A servo motor's pinion drives this wheel, the first reduction in the gearbox, at up to 880 rpm and 0.74 N·m in grease. The motor pinion has 12 teeth, module 0.3, 20°, shift +0.5, stands 14.4 mm away and reaches 2.0 mm above the deck. The wheel runs partly in a recess 26.2 mm across and 2.0 mm high over the deck, and a 9 mm shaft 17.5 mm away limits its radius to 13 mm. It sits on a pinion with 18 teeth of module 0.4, 20°, shift +0.6, turned down to 7.4 mm from 0.15 mm above the deck up to a shoulder at 1.75 mm; the last 0.5 mm under the shoulder is ground to 7.82 mm. Plan for 1,200 a year.

Room decides this wheel. The pair has 96 teeth, so 84 are left for it, with shift −0.5. That gives 25.5 mm over the tips, 0.25 mm clear of the shaft and 0.35 mm clear of the recess wall. Its 1.6 mm thickness fills the stub and leaves 0.25 mm under the recess roof.

The tooth force is small, 740 / 12.6 = 59 N, but the face is narrow. I use 16MnCr5, turned, broached, hobbed and case-hardened.

So thin a disc needs a true seat. A ground 7.8 mm counterbore, 0.7 mm deep, is a light press on the pilot and sets the wheel against the shoulder. The remaining 0.9 mm of the hole is toothed and carries the torque at about 51 MPa, with retaining compound in its play.

The model, in FreeCAD:

```python
"""First wheel. Its underside is on z = 0, which lies 0.15 above the deck; the counterbore opens upwards."""

import math

import FreeCAD as App
import Part
from FreeCAD import Vector


class Gear:
    def __init__(self, module, teeth, shift, angle=20, addendum=1):
        self.module = module
        self.teeth = teeth
        self.shift = shift
        self.angle = angle
        self.addendum = addendum


WHEEL_1 = Gear(0.3, 84, -0.5)
PINION_1 = Gear(0.4, 18, 0.6)
BACKLASH = 0.02  # taken off every tooth
FACE_1 = 1.6
STUB_1 = (7.5, 6.9)
PILOT_1 = (7.8, 0.7)
FLANK_PLAY = 0.05
PILOT_LEAD = 0.1
GEAR_BREAK = 0.15

ORIGIN = Vector(0, 0, 0)
AXIS = Vector(0, 0, 1)


def tip_radius(gear):
    return gear.module * (gear.teeth / 2 + gear.shift + gear.addendum)


def root_radius(gear):
    return gear.module * (gear.teeth / 2 + gear.shift - 1.25)


def gear_outline(gear, thinned=BACKLASH):
    """Involute teeth with round roots; the first tooth points along +X."""
    module, teeth, shift, alpha = gear.module, gear.teeth, gear.shift, math.radians(gear.angle)
    base, tip, root = module * teeth / 2 * math.cos(alpha), tip_radius(gear), root_radius(gear)
    foot = max(base, root + 0.22 * module)
    thickness = module * (math.pi / 2 + 2 * shift * math.tan(alpha)) - thinned

    def flank(radius):
        roll = math.acos(base / radius)
        return math.degrees(thickness / (module * teeth) + math.tan(alpha) - alpha - math.tan(roll) + roll)

    def at(radius, turn):
        a = math.radians(turn)
        return Vector(radius * math.cos(a), radius * math.sin(a), 0)

    def spline(points):
        curve = Part.BSplineCurve()
        curve.interpolate(points)
        return curve.toShape()

    radii, pitch, edges = [foot + (tip - foot) * k / 4 for k in range(5)], 360 / teeth, []
    for turn in (k * pitch for k in range(teeth)):
        edges += [
            spline([at(r, turn - flank(r)) for r in radii]),
            Part.Arc(at(tip, turn - flank(tip)), at(tip, turn), at(tip, turn + flank(tip))).toShape(),
            spline([at(r, turn + flank(r)) for r in reversed(radii)]),
            Part.Arc(at(foot, turn + flank(foot)), at(root, turn + pitch / 2),
                     at(foot, turn + pitch - flank(foot))).toShape(),
        ]
    return Part.Face(Part.Wire(edges))


def toothed_bar(gear, bottom, top, thinned=BACKLASH):
    """Gear teeth between two heights."""
    outline = gear_outline(gear, thinned).translated(Vector(0, 0, bottom))
    return outline.extrude(Vector(0, 0, top - bottom))


def toothed_hole(pinion, stub, bottom, top):
    """The hole of a wheel, which takes the shortened teeth of its pinion."""
    teeth = toothed_bar(pinion, bottom, top, thinned=BACKLASH - FLANK_PLAY)
    # the cylinder's seam is turned into a gap between the teeth
    short = Part.makeCylinder(stub[0] / 2, top - bottom + 2, Vector(0, 0, bottom - 1))
    return teeth.common(short.rotated(ORIGIN, AXIS, 180 / pinion.teeth))


def section(points):
    """Half section of a round piece from (radius, height) points."""
    corners = [Vector(r, 0, h) for r, h in points]
    return Part.Face(Part.makePolygon(corners + corners[:1]))


def wheel_blank(gear, length, bore, pilot):
    """Blank with its bore and counterbore; the outer 45 degree breaks run on past the tips and meet at mid height."""
    edge, r, wide = tip_radius(gear) - GEAR_BREAK, bore / 2, pilot[0] / 2
    half = section([
        (edge, 0), (edge + length / 2, length / 2), (edge, length),
        (wide + PILOT_LEAD, length), (wide, length - PILOT_LEAD), (wide, length - pilot[1]),
        (r, length - pilot[1]), (r, GEAR_BREAK), (r + GEAR_BREAK, 0),
    ])
    # start in a tooth gap, so that no seam crosses a tooth
    return half.rotated(ORIGIN, AXIS, 180 / gear.teeth).revolve(ORIGIN, AXIS, 360)


wheel = wheel_blank(WHEEL_1, FACE_1, STUB_1[1], PILOT_1)
wheel = wheel.common(toothed_bar(WHEEL_1, -1, FACE_1 + 1))
wheel = wheel.cut(toothed_hole(PINION_1, STUB_1, -1, FACE_1 + 1))

result = wheel
Part.show(result)
```
